- Job: hold the top of an upright bulkhead that carries a sensor guard at the corner of a driverless carrier.
- Datum: the end wall's outer face, and the bulkhead's near edge along it.
- The bulkhead is 8 mm steel and 171 mm high. Its back face runs at 45°, from 2.5 mm off the end wall to 189 mm off it, over 187 mm along the wall.
- The end wall is 8 mm steel and continues above the bulkhead.
- Load: a foot on the guard pulls the bulkhead's top outward with about 950 N; knocks push it back.
- Nothing may stand above the bulkhead's top edge.
- Dry indoor use; 60 a year.

The pull runs from a face at 45° to a straight wall, so a flat plate that fills the corner between them is the most direct tie. It also stops the bulkhead from swinging sideways, which a single strut would not.

It is laser cut from 5 mm S235 and welded to both plates, with its top flush with the bulkhead's. The outline has four corners: 167 mm along the end wall, 12 mm deep at one end and 179 mm at the other. The sloping edge is 236 mm long, which leaves 14 mm of bulkhead free at each end for the weld to stop.

Stress is no issue. The pull is at 45° to the end wall, so 672 N pulls straight off the wall and 672 N acts along it, on average 96 mm out, which bends the plate in its own plane. At the wall that makes 672 / (167 x 5) + 672 x 96 x 6 / (5 x 167²) = 0.8 + 2.8, or about 3.6 MPa. The thickness gives the fillet welds a sound edge and keeps the plate from buckling when a knock pushes inward. With straight edges and no holes, it needs nothing after cutting but welding and coating.

The model, in CadQuery:

```python
"""Bulkhead stay. Ties the top of a bulkhead to the end wall.

Seen from above, the origin is the carrier's middle: the end wall's outer face lies at y = -698,
and the near edge of the bulkhead's back at x = -537. The stay's underside is z = 0.
"""

import cadquery as cq

SCANNER = (-552, -902)
BULKHEAD_X = -145
STAY_W = 236
FLOOR_T = 5
WALL_T = 8
END_Y = 690
SCANNER_FRAME = cq.Location((*SCANNER, 0), (0, 0, 1), 225)


def on_floor(places):
    """Places of the scanner's frame, seen from above."""
    return [(SCANNER_FRAME * cq.Location((x, y, 0))).toTuple()[0][:2] for x, y in places]


side, front = on_floor([(BULKHEAD_X - WALL_T, s * STAY_W / 2) for s in (-1, 1)])

result = (
    cq.Workplane("XY")
    .polyline([side, front, (front[0], -END_Y - WALL_T), (side[0], -END_Y - WALL_T)])
    .close()
    .extrude(FLOOR_T)
)
```
